All electronics of a desktop robot arm sit on one holder at the rear of its wooden base plate. Zero is the arm's turning axis at the plate's top, x to the rear. The plate ends at x = 268 and y = ±61 mm. A servo stands up to x = 126.5, and leads come up through a 12 mm hole at (197, 7).

It carries:
- a controller, 43.2 by 17.8 mm, holes 40.6 by 15.2 mm apart, with a USB socket 3.9 mm high at one end and a wiring header on the opposite face;
- a servo board, 64 by 56 mm, holes 56 by 48 mm apart, with pins 1.8 mm below it;
- a snap-in stop switch, cut-out 19.2 by 13 mm, panel 0.8 to 2.5 mm, 20 mm deep with its tabs, easy to hit;
- an M12 supply socket with 11 mm flats, neck 14 mm long, reached from behind.

Indoors, plugs pulled daily, 20 a year.

One printed piece replaces four brackets and needs no mould. PLA is enough, since the loads are only hands and plugs. It prints flat on its 4.5 mm floor.

The controller's header must face up, so the board lies face down on posts 7.6 mm high. The floor under its socket is cut to 3 mm, which leaves 0.7 mm. Its USB end faces the servo from 19 mm away, so the cable needs an angled plug.

The servo board stands on four posts 9 mm high, with its pins 2.7 mm above the floor.

The stop switch sits on top of a tower 30 mm high, at the edge, where a hand finds it. Its panel is 2.4 mm thick, and a window in the side lets the wires through. The supply socket has a 5 mm wall at the rear, with flats in the hole so that it can't turn. Four screws hold the floor to the plate, and a 12 mm hole lets the leads up.

The part in CadQuery (millimetres):

```python
"""Controller holder."""

import cadquery as cq

LEDGE = 0.15
M3_CLEAR = 3.4
HEAD_ROOM = 6.2
PILOT = 2.4
TINY_PILOT = 1.4
RISER_AT = (197, 7)
RISER_D = 12
HOLDER_FRONT, HOLDER_NEAR, HOLDER_T, WALL_Y, WALL_T, WALL_H, WALL_FOOT, WALL_CREST = 146, -31, 4.5, 30, 3, 18.3, 181, 188
HOLDER_REAR, SWITCH_BOX, SWITCH_AT, SWITCH_PANEL = 266, (22, 28, 30), (249, 44), 2.4
HOLDER_SCREWS, HOLDER_SEAT = [(183, -4), (212, 20), (250, -18), (250, 18)], 2
NANO_L, NANO_W, NANO_HOLES, NANO_AT, NANO_Z = 43.2, 17.8, (40.6, 15.2), (168.5, -19.4), 7.6  # Arduino Nano
PCB_HOLES = (56, 48)
PCB_AT = (231, 0)
PCB_Z = 9
SWITCH_CUT_L = 19.2
SWITCH_CUT_W = 13
JACK_AT, JACK_WALL, JACK_PANEL = (-44, 13.5), (12, 24), 5  # (y, z) at the holder's rear; its wall's reach from there toward the plate's edge, and the wall's height
JACK_NECK = 12
JACK_FLATS = 11
JACK_L = 14


def block(x, y, z):
    size = [abs(b - a) for a, b in (x, y, z)]
    return cq.Workplane(origin=(min(x), min(y), min(z))).box(*size, centered=False)


def level(z):
    return cq.Workplane("XY", origin=(0, 0, z))


def grid(centre, pitch):
    return [(centre[0] + u * pitch[0] / 2, centre[1] + v * pitch[1] / 2) for u in (-1, 1) for v in (-1, 1)]


nano_rear, cut_out = NANO_AT[0] + NANO_L / 2, (SWITCH_CUT_W, SWITCH_CUT_L + 0.2)
holder = block((HOLDER_FRONT, HOLDER_REAR), (HOLDER_NEAR, WALL_Y + WALL_T), (0, HOLDER_T))

# nest of the controller, which lies face down
holder = (
    holder
    .union(block((HOLDER_FRONT, nano_rear + 3), (HOLDER_NEAR, NANO_AT[1] - NANO_W / 2 - 0.2), (0, NANO_Z + 2.4)))
    .cut(block((HOLDER_FRONT, nano_rear - 4), (NANO_AT[1] - 4.6, NANO_AT[1] + 4.6), (3, HOLDER_T)))
    .union(level(0).pushPoints(grid(NANO_AT, NANO_HOLES)).circle(2.2).extrude(NANO_Z))
    .copyWorkplane(level(NANO_Z))
    .pushPoints(grid(NANO_AT, NANO_HOLES)[2:])
    .hole(TINY_PILOT, 6)
)

# upright wall with a sloping front end, and its lug
wall = (
    cq.Workplane("XZ", origin=(0, WALL_Y + WALL_T, 0))
    .polyline([(WALL_FOOT, HOLDER_T), (HOLDER_REAR, HOLDER_T), (HOLDER_REAR, WALL_H), (WALL_CREST, WALL_H)])
    .close()
    .extrude(WALL_T)
)
lug = (
    cq.Workplane("YZ", origin=(WALL_CREST + 2, 0, 0))
    .polyline([(WALL_Y, WALL_H - 10), (WALL_Y, WALL_H - 0.5), (WALL_Y - 2.5, WALL_H - 0.5), (WALL_Y - 2.5, WALL_H - 7.5)])
    .close()
    .extrude(8)
)
holder = (
    holder.union(wall)
    .union(lug)
    .union(block((WALL_CREST + 6, WALL_CREST + 8), (WALL_Y - 1.5, WALL_Y), (HOLDER_T, WALL_H - 2)))
)

# tower for the stop switch, with a window for its wires
tower = level(0).center(*SWITCH_AT)
room = level(SWITCH_BOX[2] - SWITCH_PANEL - 1).center(*SWITCH_AT)
room_size = [size + 2 * LEDGE + 2 for size in cut_out]
holder = (
    holder.union(tower.rect(*SWITCH_BOX[:2]).extrude(SWITCH_BOX[2]))
    .cut(level(0).center(*SWITCH_AT).rect(*cut_out).extrude(SWITCH_BOX[2]))
    .cut(room.rect(*room_size).extrude(1, taper=45))
    .cut(
        level(SWITCH_BOX[2] - SWITCH_PANEL - 1)
        .center(*SWITCH_AT)
        .rect(*room_size)
        .extrude(-SWITCH_BOX[2])
    )
    .cut(block((SWITCH_AT[0] - 7.5, SWITCH_AT[0]), (WALL_Y, SWITCH_AT[1]), (HOLDER_T, WALL_H)))
)

# wall for the supply socket, whose flats lie in the hole's
jack_origin = (HOLDER_REAR, *JACK_AT)
jack_hole = (
    cq.Workplane("YZ", origin=jack_origin)
    .circle(JACK_NECK / 2 + 0.15)
    .extrude(-JACK_PANEL)
    .intersect(cq.Workplane("YZ", origin=jack_origin).rect(2 * JACK_NECK, JACK_FLATS + 0.3).extrude(-JACK_PANEL))
)
holder = (
    holder
    .union(block((HOLDER_REAR - JACK_L, HOLDER_REAR), (JACK_AT[0] - JACK_WALL[0], HOLDER_NEAR), (0, HOLDER_T)))
    .union(block((HOLDER_REAR - JACK_PANEL, HOLDER_REAR), (JACK_AT[0] - JACK_WALL[0], HOLDER_NEAR), (0, JACK_WALL[1])))
    .cut(jack_hole)
)

holder = (
    holder.union(level(0).pushPoints(grid(PCB_AT, PCB_HOLES)).circle(3.2).extrude(PCB_Z))
    .copyWorkplane(level(PCB_Z))
    .pushPoints(grid(PCB_AT, PCB_HOLES))
    .hole(PILOT, PCB_Z)
)
holder = (
    holder.copyWorkplane(level(HOLDER_T))
    .pushPoints(HOLDER_SCREWS)
    .cboreHole(M3_CLEAR, HEAD_ROOM, HOLDER_T - HOLDER_SEAT, HOLDER_T)
)
# the leads come up here through the plate
holder = (
    holder.copyWorkplane(level(HOLDER_T))
    .pushPoints([RISER_AT])
    .cskHole(RISER_D, RISER_D + 2 * 0.6, 90)
)

result = holder
```
